The flat rear part of a machine's top needs closing against dust and draught. The opening is 1,594 mm wide and 374 mm deep, bounded by four frame tubes 40 mm high whose upper faces are level. Their upper corners are rounded, 6 mm on the front tube and 4 mm on the others. Nothing is mounted on the closure and nobody stands on it, so it carries its own weight. It must not stand above the tubes, because a hinged cover swings up just ahead of it. Yearly need: 25.

A plain rectangle of sheet with a sealed seam does the job: 1,594 × 374 mm, set in between the tubes 4 mm below their tops. There its side and rear edges meet the tubes just below their rounded corners. At the front the larger corner leaves a gap of up to 0.3 mm, which the stitch welds bridge.

The thickness is 2 mm in DC01. Spanning the 374 mm depth, the sheet sags about 0.26 mm under its own weight. At 1 mm it would sag four times as far, and welding heat would buckle it more easily. It weighs 1,594 × 374 × 2 mm³ × 7.85 g/cm³ = 9.4 kg.

The laser cuts it in one outline without folds or holes. It is cut to the nominal opening with no gap allowed for, so an edge may need dressing if welding has drawn the frame in. It is coated together with the frame. Between the stitches the seam stays open by whatever the frame's errors and the dressing leave, so the welded sheet alone doesn't keep out dust and draught. After coating, a bead of polyurethane sealant therefore closes the seam all round. It is laid from above in the corner between sheet and tubes, over the stitches too. At 3 mm high it stays 1 mm below the tubes' tops. The model below is the sheet that the laser cuts, without the bead.

The part in CadQuery (millimetres):

```python
"""Roof."""

import cadquery as cq

WIDTH = 1674
DEPTH = 780
TUBE = 40
INNER = WIDTH / 2 - TUBE                       # the side tubes' inner faces, from the middle
SHEET = 2
HINGE_Y = 320
HINGE_RISE = 6

ROOF_D = DEPTH - 2 * TUBE - HINGE_Y - HINGE_RISE

# stitch-welded; after coating, a bead of sealant closes the seam all round
result = cq.Workplane("XY").box(2 * INNER, ROOF_D, SHEET, centered=(True, False, False))
```
